Spacer and anchor between a boat's deck and the deckhouse above it, which is hinged at the stern.

- Deck top to the underside of the deckhouse: 56 mm.
- From below, an M6 x 16 screw arrives through 4.1 mm of deck and backing plate.
- From above, an M6 x 16 hand screw arrives through 2 mm of deckhouse. It is undone at every battery change.
- When the boat is lifted by its deckhouse, each of the two carries 46 N in tension. Shut, the deckhouse rests on them.
- Wet and salty at times, but out of the sun.
- 400 a year.

What matters here is a true length and two good threads. I turn it from 12 mm aluminium 6061-T6 bar, faced to 56 mm, so the deckhouse comes to rest at a known height.

Both ends are alike, so it cannot be fitted upside down. Each has an M6 thread 16 mm deep in a hole of 19 mm. The hand screw enters 14 mm and the lower one about 12 mm, so neither bottoms before it clamps. Some 18 mm of solid bar stays between the holes.

Round the thread there is 3 mm of wall, about 85 mm² of metal, so 46 N is only 0.5 MPa. A countersink at each mouth helps the hand screw to start, and 0.5 mm chamfers take the sharp edge off the rims that press on plastic.

The model, in CadQuery:

```python
"""Post."""

import cadquery as cq

HOUSE_WALL = 2.0
DECK_Z = 208
PAD_Z = 266
POST_D, POST_H = 12, PAD_Z - HOUSE_WALL - DECK_Z
TAP_DEPTH, BORE_DEPTH = 16, 19  # M6 thread and its hole, at each end

post = cq.Workplane("XY").circle(POST_D / 2).extrude(POST_H)
post = post.edges("%CIRCLE").chamfer(0.5)
for face in ("<Z", ">Z"):
    post = post.faces(face).workplane().cboreHole(5, 6, TAP_DEPTH, BORE_DEPTH)
    post = post.faces(face).edges(cq.selectors.RadiusNthSelector(0)).chamfer(0.3)

result = post
```
